- Closes one end of a drip tray and hangs the tray under a vacuum chamber, where it keeps leaking water and condensate off the transformers below.
- The tray is a U of 1.5 mm stainless sheet, 200 mm wide and 25 mm high outside, 388 mm long. The joint to it must be watertight.
- Datum: the tray's underside and its open end. The plate that carries the tray is 250 mm above the underside. It has two M5 threads, 36 mm apart across the tray, 11.5 mm inboard of the open end.
- A frame rail hangs 32 mm below that plate; its face is 5 mm beyond the open end.
- Water fittings above the tray must stay within reach past the part.
- Load with the drain blocked: 1.8 l of water and a 1.1 kg tray on two ends, 2.9 × 9.81 / 2 = 14 N each.
- 60 a year, two per machine.

One folded piece does both jobs, so the tray needs no separate hangers. It is 1.5 mm stainless 304, the same sheet as the tray, laser-cut, bent once, TIG-welded to the tray and passivated. It stands wet without a coating.

- **Foot 200 × 25 mm:** covers the tray's whole end, so the weld can run round the U.
- **Strap 60 mm wide:** takes the two screws, 36 mm apart, with 12 mm from each to the edge. It leaves 70 mm open on both sides for reaching the fittings.
- **Ear turned inward over the tray:** outside there is no room, since the rail is only 3.5 mm from the strap. The 22 mm ear has its 5.5 mm holes 13 mm from the outer face.
- **Stress:** at the bend, 14 × 12 / (60 × 1.5² / 6) = 7.5 N/mm², so the thin sheet is ample.

The part in FreeCAD (millimetres):

```python
"""Tray end. Shuts the tray, which lies toward x, and hangs it from the chamber plate.

x = 0 is the outer face, 1.5 beyond the tray's open end; y = 0 is the tray's middle and z = 0 its underside.
"""

import math
import FreeCAD as App
import Part
from FreeCAD import Vector

CLEAR = {3: 3.4, 4: 4.5, 5: 5.5, 6: 6.6, 8: 9, 10: 11}
DECK_Z = 1050
SKIN = 1.5
BEND_R = 1.5
DECK_T = 2
FRAME_TOP = DECK_Z - DECK_T
CARRY_T = 8
TRAY, TRAY_AT, TRAY_STRAP, TRAY_SCREW_AT = (388, 200, 25), (241, 340, 790), (60, 22), (13, 18)  # under all water joints of the chamber
TRAY_DROP = FRAME_TOP - CARRY_T - TRAY_AT[2]

(strap, ear), (_, wide, high) = TRAY_STRAP, TRAY

# Strap with its ear bent toward x
bend = Vector(SKIN + BEND_R, -strap / 2, TRAY_DROP - SKIN - BEND_R)


def on_bend(r, angle):
    """Point at radius r about the bend's axis, angle in degrees from x toward z."""
    a = math.radians(angle)
    return bend + Vector(r * math.cos(a), 0, r * math.sin(a))


outer = [on_bend(BEND_R + SKIN, a) for a in (90, 135, 180)]
inner = [on_bend(BEND_R, a) for a in (180, 135, 90)]
ear_top = Vector(ear, -strap / 2, TRAY_DROP)
ear_under = Vector(ear, -strap / 2, TRAY_DROP - SKIN)
foot_outer = Vector(0, -strap / 2, high)
foot_inner = Vector(SKIN, -strap / 2, high)

section = Part.Wire([
    Part.LineSegment(ear_top, outer[0]).toShape(),
    Part.Arc(*outer).toShape(),
    Part.LineSegment(outer[2], foot_outer).toShape(),
    Part.LineSegment(foot_outer, foot_inner).toShape(),
    Part.LineSegment(foot_inner, inner[0]).toShape(),
    Part.Arc(*inner).toShape(),
    Part.LineSegment(inner[2], ear_under).toShape(),
    Part.LineSegment(ear_under, ear_top).toShape(),
])
hanger = Part.Face(section).extrude(Vector(0, strap, 0))

# End wall of the tray
wall = Part.makeBox(SKIN, wide, high, Vector(0, -wide / 2, 0))
p = wall.fuse(hanger).removeSplitter()

# Screw holes in the ear
for y in (-TRAY_SCREW_AT[1], TRAY_SCREW_AT[1]):
    p = p.cut(Part.makeCylinder(CLEAR[5] / 2, SKIN, Vector(TRAY_SCREW_AT[0], y, TRAY_DROP - SKIN)))

result = p
Part.show(result)
```
